Needed: the tilting body of a robot wrist, which houses the motor that spins the tool. Origin at the wrist centre; x toward the tool, y along the tilt axis J5.

- Turns ±110° in a fork 74.4 mm wide. Whatever lies behind J5 stays within a 57 mm radius.
- J5 output: Ø31, face at y = −27.5, eight M3 on 25 mm, 3 mm pin, 16 N m peak. A fixed Ø42.5 nose surrounds it up to y = −32.5.
- Far side: bearing 37 × 4 mm and seal 42 × 4 mm, 1.6 mm apart, outer face at y = 35.
- Tool drive: a Ø64 adapter, 10 mm thick, seats at x = 51, with the reducer's Ø64 flange in front of it. Eight M3 on 57 mm, at ±15° about the cross axes.
- Motor: 40 mm square, reaching back to x = −36, inserted from the front. Two leads, up to 4 mm thick, leave its +y side at x = 0. Each is a bundle of loose cores, at most 1.3 mm across, in a thin wrap.
- A nose cap, Ø69 outside, meets the front face at x = 65.
- On the +y side: a zero mark for J5, and two M3 threads for a bracket at x = 48, z = ±14. Near ±110° the fork passes over these threads, so a bracket and its screw heads must stand less than 2.2 mm proud.
- Splash-proof; 300 a year.

Two drives meet here at right angles, and the motor fills the middle. A sand casting in A356-T6 gives the closed pocket with little to machine: the side and front faces, the seats and the bores.

The pocket is 45 mm square, 2.5 mm clear of the motor all round. On the +y side a groove 9 mm wide and 1.8 mm deep runs from the front to x = 0. The leads then have 4.3 mm of depth while the motor slides in. That spares only 0.3 mm, and a sand-cast groove can come out 1 mm shallow. The cores then lie flat in two layers, 2 × 1.3 = 2.6 mm or about 3 mm with the wrap, and still pass in the 3.3 mm left.

The tail ends at x = −45 and is 56 mm square. Its corners swing at about 53 mm, inside the 57 allowed.

At the front one Ø64 bore, 14 mm deep, takes the 10 mm adapter and the first 4 mm of the reducer's flange, so the same bore centres both. A 4 mm web carries the J5 screws: 16/0.0125/8 = 160 N each at peak, held by friction. The sides stand at ±35 mm, 2.2 mm clear of the fork.

CAD program (build123d, mm):

```python
"""Wrist body."""

import math
from collections import namedtuple
from functools import cache
from build123d import *

DRAFT = math.tan(math.radians(1))
LEAD = 0.5  # lead-in chamfer of bores and spigots
PITCH = {3: 0.5, 4: 0.7, 5: 0.8, 6: 1, 8: 1, 12: 1, 16: 1.5}
CLEAR = {3: 3.4, 4: 4.5, 5: 5.5, 6: 6.6}
SUNK = {3: 6.72, 4: 8.96}  # head of an ISO 10642 screw
DOWEL = 3
DOWEL_GRIP = 0.01
RING_GRIP = 0.02
MARK = 1.5
Reducer = namedtuple("Reducer", "kind size ratio rated od flange pcd n screw cover_d cover out_d out_z out_pcd out_n in_d in_z bore grams")
REDUCERS = {"J1": Reducer("hollow", 25, 80, 63, 110, 10, 102, 12, 4, 85, 7, 85, 24, 77, 16, 42, -31.5, 29, 1440),
            "J2": Reducer("high-torque", 25, 80, 82, 110, 10, 102, 12, 4, 85, 6, 85, 38, 77, 16, 14, -21, 0, 1660),
            "J3": Reducer("high-torque", 17, 80, 29, 80, 8, 74, 12, 3, 60, 7, 60, 30, 54, 16, 14, -19, 0, 750),
            "J4": Reducer("hollow", 17, 50, 16, 80, 8, 74, 12, 3, 60, 7, 60, 30, 54, 16, 32, -26.5, 19, 630),
            "J5": Reducer("flat cup", 14, 80, 5.4, 55, 8, 49, 8, 3, 36, 1.5, 31, 23.5, 25, 8, 8, -9.5, 0, 350),
            "J6": Reducer("compact", 14, 50, 5.4, 64, 12, 57, 8, 3, 36, 2, 50, 25.5, 44, 8, 16, -7.2, 0, 450)}
J5_NOSE = (42.5, 18.5)  # the fixed ring of the cup unit's bearing, which is its pilot: diameter and end
PAIR_ANGLE = 15  # the J6 screws stand in pairs about the cross axes
Stub = namedtuple("Stub", "bearing d od width ledge neck seal_od seal pilot bore flange_d flange pcd n face edge grams")
STUBS = {"J2": Stub("6814", 70, 90, 10, 86, 75, 90, 7, 91, 62, 108, 5, 100, 8, 59, 50, 140), "J3": Stub("6810", 50, 65, 7, 61, 55, 65, 5, 66, 43, 81, 4, 74, 8, 55, 46, 52),
         "J5": Stub("6706", 30, 37, 4, 35, 35, 42, 4, 43, 25, 58, 3, 51, 4, 43, 35, 8)}
WAVE_ROOM = 1.6
J5_SEAT = -STUBS["J5"].face
WRIST_R, WRIST_Y, WRIST_Z, NOSE_R = 36, STUBS["J5"].edge, 38, 34.5
NOSE_CONE = ((37, -8), (41, 8), (41, 44), (NOSE_R, 61))  # radius and place
NOSE_SEAM = 65
J6_SEAT = 51
WRIST_TAIL, WRIST_ROOM = (-45, 56), (-39, 45)  # end and width round the J6 motor
WRIST_HOLES, WRIST_MARK = (48, 14), (41, 50)
LEAD_GROOVE = (9, 1.8)
WAYS = {"X": Vector(1, 0, 0), "Y": Vector(0, 1, 0), "Z": Vector(0, 0, 1)}
CUT, KEEP = Mode.SUBTRACT, Mode.INTERSECT


def way(side):
    return WAYS[side[1]] * (1 if side[0] == "+" else -1)


def level(axis, h):
    """The plane square to an axis at h. Its sketches read (y, z), (x, z) or (x, y)."""
    return {"X": Plane.YZ.offset(h), "Y": Plane.XZ.offset(-h), "Z": Plane.XY.offset(h)}[axis]


def point(axis, h, at):
    return Vector({"X": (h, *at), "Y": (at[0], h, at[1]), "Z": (*at, h)}[axis])


def seat(side, h, at=(0, 0)):
    """A place on a face, with z out of that face."""
    return Location(Plane(point(side[1], h, at), WAYS["Y" if side[1] == "X" else "X"], way(side)))


def polar(r, angle, centre=(0, 0)):
    return centre[0] + r * math.cos(math.radians(angle)), centre[1] + r * math.sin(math.radians(angle))


def ring(pcd, n, centre=(0, 0)):
    """A bolt circle that straddles the axes."""
    return [polar(pcd / 2, (k + 0.5) * 360 / n, centre) for k in range(n)]


def pairs(pcd):
    return [polar(pcd / 2, quarter + s * PAIR_ANGLE) for quarter in (0, 90, 180, 270) for s in (-1, 1)]


def disc(d, *at):
    with BuildSketch() as sketch:
        with Locations(*(at or [(0, 0)])):
            Circle(d / 2)
    return sketch.sketch


def slab(w, h, r=0, at=(0, 0)):
    with BuildSketch() as sketch:
        with Locations(at):
            RectangleRounded(w, h, r) if r else Rectangle(w, h)
    return sketch.sketch


def span(u0, u1, v0, v1, r=0):
    return slab(u1 - u0, v1 - v0, r, ((u0 + u1) / 2, (v0 + v1) / 2))


def stroke(width, start, end):
    with BuildSketch() as sketch:
        with Locations(((start[0] + end[0]) / 2, (start[1] + end[1]) / 2)):
            SlotCenterToCenter(math.dist(start, end), width, rotation=math.degrees(math.atan2(end[1] - start[1], end[0] - start[0])))
    return sketch.sketch


def figure(*points):
    """A closed outline; a third number rounds that corner."""
    area = sum(a[0] * b[1] - a[1] * b[0] for a, b in zip(points, points[1:] + points[:1]))
    with BuildSketch() as sketch:
        Polygon(*(p[:2] for p in (points if area > 0 else points[::-1])), align=None)
        for p in points:
            if len(p) > 2 and p[2]:
                fillet(sketch.vertices().sort_by_distance((*p[:2], 0))[0], p[2])
    return sketch.sketch


def pad(sketch, axis, start, end, mode=Mode.ADD):
    extrude(level(axis, start) * sketch, abs(end - start), dir=WAYS[axis] * math.copysign(1, end - start), mode=mode)


def taper(axis, *sections, mode=Mode.ADD):
    loft([level(axis, h) * sketch for h, sketch in sections], ruled=True, mode=mode)


def drafted(outline, axis, half, mode=Mode.ADD):
    """A body that leans in by the draft on both sides of the parting; outline takes the inset."""
    taper(axis, (-half, outline(half * DRAFT)), (0, outline(0)), (half, outline(half * DRAFT)), mode=mode)


def spin(profile, axis="Z", at=(0, 0), mode=Mode.ADD):
    """Revolves (radius, place) points about an axis."""
    radial = WAYS["Z" if axis == "X" else "X"]
    revolve(Plane(point(axis, 0, at), radial, radial.cross(WAYS[axis])) * figure(*profile), Axis(point(axis, 0, at), WAYS[axis]), mode=mode)


Cut = namedtuple("Cut", "name kind side top floor size at", defaults=[((0, 0),)])


def hole_profile(cut):
    """Radius and depth of a round feature."""
    deep, r = abs(cut.top - cut.floor), cut.size / 2
    if cut.kind == "bore":
        return [(r + LEAD, 0), (r, LEAD), (r, deep)]
    if cut.kind == "tap":
        core, drilled = r - PITCH[cut.size] / 2, deep + 2 * PITCH[cut.size]
        return [(r, 0), (r, deep), (core, deep), (core, drilled)]
    if cut.kind == "pin":
        return [(r, 0), (r, deep), (r - 0.1, deep), (r - 0.1, deep + 0.6)]
    if cut.kind == "sink":
        r = CLEAR[cut.size] / 2
        return [(SUNK[cut.size] / 2, 0), (r, SUNK[cut.size] / 2 - r), (r, deep)]
    return [(r, 0), (r, deep)]


def machine(cuts):
    for cut in cuts:
        if cut.kind in ("pocket", "mark"):
            pad(stroke(cut.size, *cut.at) if cut.kind == "mark" else cut.size, cut.side[1], cut.top, cut.floor, CUT)
            continue
        steps = hole_profile(cut)
        tool = Solid.revolve(Face(Wire.make_polygon([(0, 0, 0), *((r, 0, -z) for r, z in steps), (0, 0, -steps[-1][1])])), 360, Axis.Z)
        add([tool.moved(seat(cut.side, cut.top, at)) for at in cut.at], mode=CUT)


def output_web(joint, side, h, through, centre=(0, 0)):
    """Screw holes and dowel hole where a link sits on a reducer's output."""
    r = REDUCERS[joint]
    return [Cut(f"{joint} output screw holes", "drill", side, h, through, CLEAR[r.screw], ring(r.out_pcd, r.out_n, centre)),
            Cut(f"{joint} dowel hole", "ream", side, h, through, DOWEL - DOWEL_GRIP, [polar(r.out_pcd / 2, 0, centre)])]


def bearing_seat(joint, web):
    """Seat of the seal, the bearing's N7 bore with the shoulder that it is pressed against, and the way through to the output screws."""
    s = STUBS[joint]
    floor, step = s.edge - s.seal - WAVE_ROOM - s.width, s.edge - s.seal * (s.seal_od > s.od)
    return [*[Cut(f"{joint} seal bore", "bore", "+Y", s.edge, step, s.seal_od)] * (s.seal_od > s.od), Cut(f"{joint} bearing bore", "bore", "+Y", step, floor, s.od - RING_GRIP),
            Cut(f"{joint} screw seat", "recess", "+Y", floor, web, s.ledge)]


J5_OUT = J5_SEAT - REDUCERS["J5"].flange + REDUCERS["J5"].out_z
J5_WEB, J5_CLEAR = J5_OUT + 4, J5_SEAT - REDUCERS["J5"].flange + J5_NOSE[1] + 1


@cache
def wrist_body(stock=0):
    side, front = WRIST_Y + stock + bool(stock), NOSE_SEAM + stock
    with BuildPart() as body:
        end = [(NOSE_R, front), (0, front + 1)] if stock else [(NOSE_R, front - 0.4), (NOSE_R - 0.4, front), (0, front)]
        spin([(0, NOSE_CONE[0][1] - 1), NOSE_CONE[0], *((*p, 14) for p in NOSE_CONE[1:]), *end], "X")
        pad(slab(200, 100), "Z", -WRIST_Z, WRIST_Z, KEEP)
        pad(disc(2 * WRIST_R), "Y", -side - 1, side + 1)
        if stock:
            drafted(lambda s: span(-60, 100, s - side, side - s), "Z", WRIST_Z + 1, KEEP)
        else:
            pad(slab(200, 100), "Y", -side, side, KEEP)
        tail, width = WRIST_TAIL
        drafted(lambda s: span(tail + s, 0, s - width / 2, width / 2 - s, 6), "Z", width / 2)
    return body.part


@cache
def wrist_room():
    with BuildPart() as room:
        pad(slab(WRIST_ROOM[1], WRIST_ROOM[1], 5), "X", WRIST_ROOM[0], NOSE_SEAM + 5)
        pad(slab(2 * LEAD_GROOVE[1] + 2, LEAD_GROOVE[0], 2, (WRIST_ROOM[1] / 2 - 1, 0)), "X", 0, NOSE_SEAM + 5)
    return room.part


WRIST_CUTS = [
    Cut("room for the reducer's nose", "recess", "-Y", -WRIST_Y, J5_CLEAR, J5_NOSE[0] + 2),
    Cut("J5 output pilot", "bore", "-Y", J5_CLEAR, J5_OUT, REDUCERS["J5"].out_d),
    *output_web("J5", "-Y", J5_OUT, J5_WEB + 1),
    *bearing_seat("J5", J5_WEB),
    Cut("bracket threads", "tap", "+Y", WRIST_Y, WRIST_Y - 4, 3, [(WRIST_HOLES[0], s * WRIST_HOLES[1]) for s in (-1, 1)]),
    Cut("J5 zero mark", "mark", "+Y", WRIST_Y, WRIST_Y - 0.6, MARK, [(x, 0) for x in WRIST_MARK]),
    Cut("J6 adapter bore", "bore", "+X", NOSE_SEAM, J6_SEAT, REDUCERS["J6"].od),
    Cut("J6 reducer threads", "tap", "+X", J6_SEAT, J6_SEAT - 9, 3, pairs(REDUCERS["J6"].pcd)),
]

with BuildPart() as wrist:
    add(wrist_body())
    add(wrist_room(), mode=CUT)
    machine(WRIST_CUTS)

result = wrist.part
```
